- Covers the rear top of a pool robot, behind its lid, and lets air out as the robot sinks.
- The top is flat and falls rearward at 16°. The cover lies on it and carries only what is set down there.
- Places in plan, from the centre line and from the cover's front limit, rearward:
  - pump grille, 72 mm across, at (-30, 36)
  - cable outlet, 26.6 across, at (80, 64)
  - air vents, 6 across, at (±85.2, 5.5) and (±106.5, 72.5)
  - handle feet, outward from 117, back to 35
  - wells in the top, 6.8 across and 7 deep with a 3.2 hole below, at (±99.4, 13.4) and (±113.6, 60.7)
- The top's edge is 93 mm back at the middle, and curves forward at the sides through (±82, 89.5), (±114, 82), (±130, 68), (±138, 45) and (±141.5, 19).
- Full sun, pool water, bare feet and hands.
- Yearly need: 20,000.

Air has to pass, but the piece carries next to nothing, so it is a thin honeycomb plate: 2.8 mm thick measured plumb, 2.7 square to its face, moulded in ASA for the sun. The cells are 6.7 across at a pitch of 8.2, so one whole cell stands over each 6 mm vent. A plain margin runs round the edge and the two large holes.

Four bosses hang into the wells and take screws from below, so none show on top.

The outline steps round the handle's feet with 1.5 mm to spare, then widens behind them. The grille's hole has 0.4 to spare behind and 0.8 in front, and breaks through the front edge. That would leave two thin points, so a notch 32 wide cuts them back to where the plate is about 3 mm deep.

The mould opens plumb, and plumb walls in some 200 cells would drag on the steel, so the walls of cells, large holes and rim lean 1°, or 0.05 a side. The cells narrow toward the top, and their cores hold the piece in the lower half of the mould. Seen from above a cell is still 6.3 across, over a vent of 6. The grille's hole opens through the rim, so the upper half forms the rim and both large holes: the outline narrows toward the top, and these holes widen.

Left sharp, the rim's top edge would be an acute 75° in front, where bare feet and hands meet it. It is rounded to 0.5, along the sides of the notch too.

The part in CadQuery (millimetres):

```python
"""Deck. x runs across from the centre line, y to the rear, z up. The cover's front limit is at y = 66, where the top it lies on is at z = 279.3."""

import math
import cadquery as cq

DRAFT = 1
SMALL_PILOT = 2.3
SMALL_BOSS_D = 6.4
SEAT_AT, SEAT_SLOPE = (-50, 256), 15  # the plane on which the lid shuts
RIDGE_Y, DECK_SLOPE = 52, 16
RIDGE_Z = SEAT_AT[1] + (RIDGE_Y - SEAT_AT[0]) * math.tan(math.radians(SEAT_SLOPE))
DECK, DECK_FRONT, CELL_PITCH, CELL_WEB = 2.8, 66, 8.2, 1.5
RIM_R = 0.5  # bare feet and hands meet the rim's top edge
DECK_CELLS, DECK_BOSS = [(side * i, j) for side in (1, -1) for i, j in ((14, 1), (16, 7))], 7  # the cells under which a boss hangs, and how far
CABLE_AT = (80, 130)
RELIEF_HOLE = 27
HANDLE_HALF = 137
HANDLE_LEG = 20
HEEL_END = 101
PUMP_AT = (-30, 102)
GRILLE_Z = 291
GRILLE_R = 36
DUCT_Z = 233
UP = (0, 0, 1)


def tan(degrees):
    return math.tan(math.radians(degrees))


def cos(degrees):
    return math.cos(math.radians(degrees))


def sin(degrees):
    return math.sin(math.radians(degrees))


def contour(corners):
    """A closed wire through corners (x, y, radius)."""
    points, stops = [cq.Vector(x, y, 0) for x, y, _ in corners], []
    for k, (_, _, r) in enumerate(corners):
        p = points[k]
        a, b = (points[k - 1] - p).normalized(), (points[(k + 1) % len(points)] - p).normalized()
        half = math.degrees(a.getAngle(b)) / 2
        stops.append((p + a * (r / tan(half)), p + (a + b).normalized() * (r / sin(half) - r), p + b * (r / tan(half))))
    edges = []
    for stop, following in zip(stops, stops[1:] + stops[:1]):
        edges.append(cq.Edge.makeThreePointArc(*stop))
        edges.append(cq.Edge.makeLine(stop[-1], following[0]))
    return cq.Wire.assembleEdges(edges)


def both_sides(*corners):
    """The corners of a right half, and their mirror images."""
    return [*corners, *((-c[0], *c[1:]) for c in corners[::-1] if c[0])]


def peg(d, base, tip, draft=DRAFT):
    """A boss or core pin, d across at its base, that narrows toward its tip."""
    way = cq.Vector(tip) - cq.Vector(base)
    return cq.Solid.makeCone(d / 2, d / 2 - way.Length * tan(draft), way.Length, cq.Vector(base), way)


def pilot(mouth, way, depth, d):
    """The hole in which a screw forms its thread."""
    start, way = cq.Vector(mouth), cq.Vector(way)
    return peg(d + depth * tan(0.6), start - way * 0.01, start + way * depth, 0.6)


def top_z(y):
    return RIDGE_Z - max((RIDGE_Y - y) * tan(SEAT_SLOPE), (y - RIDGE_Y) * tan(DECK_SLOPE))


def deck_level(height=0):
    return cq.Plane(origin=(0, RIDGE_Y, RIDGE_Z + height), xDir=(1, 0, 0), normal=(0, sin(DECK_SLOPE), cos(DECK_SLOPE)))


def along_deck(y):
    return (y - RIDGE_Y) / cos(DECK_SLOPE)


def deck_cell(column, place):
    return column * CELL_PITCH * cos(30), along_deck(DECK_FRONT) + (place + 0.7 + column % 2 / 2) * CELL_PITCH


def under_cells(cells):
    return [(x, RIDGE_Y + v * cos(DECK_SLOPE)) for x, v in (deck_cell(*cell) for cell in cells)]


def deck_screws():
    return under_cells(DECK_CELLS)


def rim(inset=0):
    """Corners of the outline on the deck's plane, drawn in by inset."""
    foot_x, heel_y = HANDLE_HALF - HANDLE_LEG - 1.5 - inset, HEEL_END + 1.5 + inset
    corners = [(foot_x, DECK_FRONT + inset, 3), (foot_x, heel_y, 3), (134.5 - 1.2 * inset, heel_y, 3), (127 - 0.9 * inset, 143 - 0.9 * inset, 28), (70, 153.5 - inset, 200), (0, 154.5 - inset, 200)]
    return both_sides(*((x, along_deck(y), r) for x, y, r in corners))


def notch(inset=0):
    """Its corners follow the rim's, and it ends inside the grille's hole."""
    stops = ((-1, DECK_FRONT, 1.5), (-1, PUMP_AT[1], 3), (1, PUMP_AT[1], 3), (1, DECK_FRONT, 1.5))
    return [(PUMP_AT[0] + side * (16 + inset), along_deck(y + inset), r) for side, y, r in stops]


def outline(height):
    return contour(rim(height * tan(DRAFT)) + notch(height * tan(DRAFT))).moved(cq.Location(deck_level(height)))


def cell_outline(height):
    """A cell's hexagon, which narrows toward the top."""
    flats = CELL_PITCH - CELL_WEB - 2 * height * tan(DRAFT)
    return cq.Workplane(deck_level(height)).polygon(6, flats / cos(30)).val()


field = cq.Solid.extrudeLinear(contour(rim()).offset2D(-CELL_PITCH / 2 - 1)[0], [], cq.Vector(UP))
plain = [(*PUMP_AT, GRILLE_R + 6), (*CABLE_AT, RELIEF_HOLE / 2 + 5.5), *((x, y, 1) for x, y in deck_screws())]
grid = [deck_cell(i, j) for i in range(-18, 19) for j in range(12)]
cells = [(x, v) for x, v in grid if field.isInside(cq.Vector(x, v, 0.5)) and all(math.dist((x, RIDGE_Y + v * cos(DECK_SLOPE)), (px, py)) > r for px, py, r in plain)]
cell = cq.Solid.makeLoft([cell_outline(height) for height in (-1, DECK + 1)], True)
cell_tools = [cell.translate(cq.Vector(x, v * cos(DECK_SLOPE), -v * sin(DECK_SLOPE))) for x, v in cells]

bosses = [peg(SMALL_BOSS_D, (x, y, top_z(y) + 1.2), (x, y, top_z(y) - DECK_BOSS)) for x, y in deck_screws()]
pilots = [pilot((x, y, top_z(y) - DECK_BOSS), UP, 7.8, SMALL_PILOT) for x, y in deck_screws()]
holes = [(*PUMP_AT, 2 * GRILLE_R), (*CABLE_AT, RELIEF_HOLE - 0.4)]  # across at DUCT_Z; they widen toward the top
openings = [peg(d, (x, y, DUCT_Z), (x, y, GRILLE_Z), -DRAFT) for x, y, d in holes]

result = (
    cq.Workplane(obj=cq.Solid.makeLoft([outline(height) for height in (0, DECK)], True))
    .faces(cq.selectors.DirectionMinMaxSelector(deck_level().zDir))
    .edges()
    .fillet(RIM_R)
    .cut(cq.Workplane("XY").newObject(cell_tools))
    .union(cq.Workplane("XY").newObject(bosses))
    .cut(cq.Workplane("XY").newObject(pilots))
    .cut(cq.Workplane("XY").newObject(openings))
)
```
